Water must not get into our servo drive where a cable connector comes up through its lid.

The connector's insert is 16.6 x 32 mm with 3 mm corners, and stands upright in an opening of 17.4 x 32.8 mm in the flat lid. A metal frame is screwed down round it. Centred on the insert, the frame's underside has a channel 1.2 mm high, 39.3 mm long and open at the sides, where the frame is 25.6 mm wide. The frame's ends rest on the lid, so that height is fixed.

Seal both ways in: between lid and frame, and up the gap round the insert. The insert is already in place when your part goes on from above. Expect water jets and some machine oil. Each drive has two connectors: 12,000 parts a year.

One flat ring can close both leaks if it is clamped on the lid and also grips the insert. I cut it from rubber sheet on a steel-rule die. NBR stands the oil, and solid rubber grips the insert better than foam would.

The sheet is 1.5 thick and the channel 1.2 high, so it is squeezed by 20%, and the frame's metal ends keep that from growing with the screws' torque.

The inside is 16.3 x 31.7, which is 0.15 smaller than the insert on every side. It stretches as it is pushed down, and bridges the 0.4 gap to the lid's opening. Stretch alone presses it only on the insert's corners; along the straight sides the frame's squeeze does that. Rubber keeps its volume, so the 3 mm that are clamped grow by 3 x 0.3 / 1.2 = 0.75 in width, and about half of that pushes inward against the insert.

The outside is 23.4 x 38.8. That leaves a land of 3 on the lid all round the opening, and 0.25 at each end of the channel, so the ring finds its place before the frame is tightened.

CAD program (CadQuery, mm):

```python
"""Frame gasket."""

import cadquery as cq

GASKET_WEB = 3
INSERT_W = 16.6
INSERT_L = 32
OPENING = (INSERT_W + 0.8, INSERT_L + 0.8)
GASKET_T = 1.5
GASKET_HUG = 0.15


def rounded_sheet(width, length, radius):
    """A sheet with the outline of a rounded rectangle."""
    return (
        cq.Workplane("XY")
        .rect(width, length)
        .extrude(GASKET_T)
        .edges("|Z")
        .fillet(radius)
    )


outside = rounded_sheet(OPENING[0] + 2 * GASKET_WEB, OPENING[1] + 2 * GASKET_WEB, 3)
opening = rounded_sheet(INSERT_W - 2 * GASKET_HUG, INSERT_L - 2 * GASKET_HUG, 3 - GASKET_HUG)

result = outside.cut(opening)
```
